A kitchen scale of 1.5 kg stands on four of these, so 400,000 are needed a year. Each plugs from below into a 10 x 5 mm hole in a 1 mm steel base whose underside is 9 mm above the counter. At the front pair, measured from the hole's centre along its short side, outward, the sheet starts to slope down at about 8 mm and levels out into a flat rim from about 17 mm on, 1.5 mm above the counter; the back pair has more room. The scale tips over the outer edge of its feet, so the contact with the counter must reach at least 13 mm outward. One foot may have to carry 25 N when something is set down on the pan's rim. It must not slip on a wet counter, and it should go in by hand without glue.

Grip and a push-in fit both call for rubber. The reach decides the shape: a toe runs 15.5 mm outward, and its upper side slopes like the base above it. At its end it is only 1 mm high, so it stays 0.5 mm below the rim. Inward, a heel of 6 mm is enough.

The neck fills the 10 x 5 mm hole, which also keeps the toe pointing outward. Above the sheet a barb stands out 0.7 mm on each long side and tapers over 3 mm, so it squeezes in and then holds.

The whole outline runs straight through the 10 mm width. The foot can therefore be moulded lying on its side, where neither barb nor toe is an undercut and the mould needs no slides. The sole is about 20 x 10 mm, so 25 N presses with only 0.12 N/mm².

The part in CadQuery (millimetres):

```python
"""Foot."""

import cadquery as cq

BASE_T = 1
DECK = 10
FOOT_W, FOOT_NECK, FOOT_HEEL, FOOT_INSTEP, FOOT_TOE, RUBBER_BARB = 10, 5, 6, 9.6, 15.5, (0.7, 3)


def plate(width, *corners):
    """A flat plate, mid-plane on XY, by corners (x, y) or (x, y, radius), counter-clockwise."""
    body = cq.Workplane("XY").polyline([corner[:2] for corner in corners]).close().extrude(width / 2, both=True)
    for x, y, radius in (corner for corner in corners if len(corner) == 3):
        body = body.edges(cq.selectors.NearestToPointSelector((x, y, 0))).fillet(radius)
    return body


neck, under, (barb, tip) = FOOT_NECK / 2, DECK - BASE_T, RUBBER_BARB
stem = [(neck, under), (neck, DECK), (neck + barb, DECK), (neck - barb, DECK + tip)]

result = plate(FOOT_W, (-FOOT_HEEL, 0, 1), (FOOT_TOE, 0, 0.5), (FOOT_TOE, 1, 0.5), (FOOT_INSTEP, under, 3),
               *stem, *[(-x, y) for x, y in stem[::-1]], (-FOOT_HEEL, under, 1))
```
